Slotted optical switches tell a lab machine where its axes stand. Each needs an opaque blade on the moving side. One design serves five places per machine, 600 a year in all.

- Switch: 11 mm high from its mounting face, slot 3.2 mm wide, slot floor 2 mm above that face.
- The blade's mounting face is parallel to the switch's, 15 to 16 mm away. The blade must reach at least 3 mm into the slot and stay 2 mm off its floor.
- Fixing: two M3 threads 9 mm apart along the direction of travel, in a line 9.5 mm beside the slot's middle plane.
- Switching edges: 8 mm either side of the screws' midpoint, so it works from both directions.
- No load beyond handling; it must not bend out of line when touched. Ethanol vapour and splashes.

An angle with one bend does the job, cut by laser from stainless 304, which needs no coating and stays opaque. Tumbling takes off the burrs.

The sheet is 0.91 mm thick. In the 3.2 mm slot that leaves 1.1 mm on each side, enough for hole play and bend tolerance, and the short blade is still stiff to the touch.

The blade stands 9 mm high. Across a 15 mm gap it enters the slot by 5 mm, across 16 mm by 4 mm, and its tip stays at least 4 mm off the floor. One height therefore covers all five places.

It is 16 mm wide, which gives both switching edges directly from the laser cut. The foot runs 14 mm from the blade's middle plane. Its two 3.4 mm holes lie 9.5 mm out, clear of the bend, with room for the screw heads.

CAD program (CadQuery, mm):

```python
"""Flag. The foot lies on z = 0, the blade in the plane x = 0."""

import cadquery as cq

CLEAR = {3: 3.4, 4: 4.5, 5: 5.5, 6: 6.6}
FLAG_T, FLAG_L, FLAG_FOOT, FLAG_H = 0.91, 16, 14, 9
FLAG_HOLES = [(9.5, -4.5), (9.5, 4.5)]

half = FLAG_T / 2
flag = (
    cq.Workplane("XZ")
    .polyline([(-half, 0), (FLAG_FOOT, 0), (FLAG_FOOT, FLAG_T), (half, FLAG_T), (half, FLAG_H), (-half, FLAG_H)])
    .close()
    .extrude(FLAG_L / 2, both=True)
    .edges("<X and <Z")
    .fillet(2 * FLAG_T)
    .edges(cq.selectors.NearestToPointSelector((half, 0, FLAG_T)))
    .fillet(FLAG_T)
    .copyWorkplane(cq.Workplane("XY", origin=(0, 0, FLAG_T)))
    .pushPoints(FLAG_HOLES)
    .hole(CLEAR[3], FLAG_T)
)

result = flag
```
